A brake caliper's adjusting bolt, 9.85 mm thick, spins on a thrust bearing that a coil spring presses against its head, and this part seats the spring and limits how far the bolt can lift. Taking the bearing's 18 mm end face as datum, the floor of a fixed sheet-metal cover lies 13.7 mm away, with a 10.8 mm hole for the bolt; the spring stands on that floor, is 17.2 mm outside and 13.6 mm inside, and gives its 70 N at a length of 12.5 mm. The lift must end between 1.5 and 2 mm, against at most 170 N and without braking the bolt's spin, all in brake fluid; 50,000 a year.

One flanged tube does both jobs. The 18 mm flange matches the bearing's face and is 1.2 mm thick, which leaves the spring exactly 12.5 mm.

The tube runs down inside the spring. Overall it is 11.9 mm long, so it meets the cover's floor after 13.7 − 11.9 = 1.8 mm of lift. It sits on the far side of the bearing from the bolt's head, so it stands still and the bolt goes on turning when the stop is reached.

The tube is 13 mm outside, 0.3 mm a side clear of the spring, and its 10.2 mm bore clears the bolt. Its end overlaps the rim of the cover's hole by 1.1 mm all round. There 170 N makes only 4 MPa, so no hardening is needed.

The shape has no undercut. It is cold extruded in C10C steel, pierced and tumbled.

CAD program (CadQuery, mm):

```python
"""Spacer. Seats the bolt spring under the thrust bearing, and stops the bolt's lift without braking its spin."""

import cadquery as cq

BOLT_SPRING = (17.2, 1.8, 12.5)
THRUST_D = 18
SPACER_BORE, SPACER_D, SPACER_T = 10.2, 13, 1.2
LIFT = 1.8  # of the bolt, until the spacer meets the cover

SPACER_L = SPACER_T + BOLT_SPRING[2] - LIFT

result = (
    cq.Workplane("XZ")
    .moveTo(SPACER_BORE / 2, -SPACER_L)
    .lineTo(SPACER_D / 2, -SPACER_L)
    .lineTo(SPACER_D / 2, -SPACER_T - 0.3)
    .tangentArcPoint((0.3, 0.3), relative=True)
    .lineTo(THRUST_D / 2, -SPACER_T)
    .lineTo(THRUST_D / 2, 0)
    .lineTo(SPACER_BORE / 2, 0)
    .close()
    .revolve(360, (0, 0, 0), (0, 1, 0))
)
```
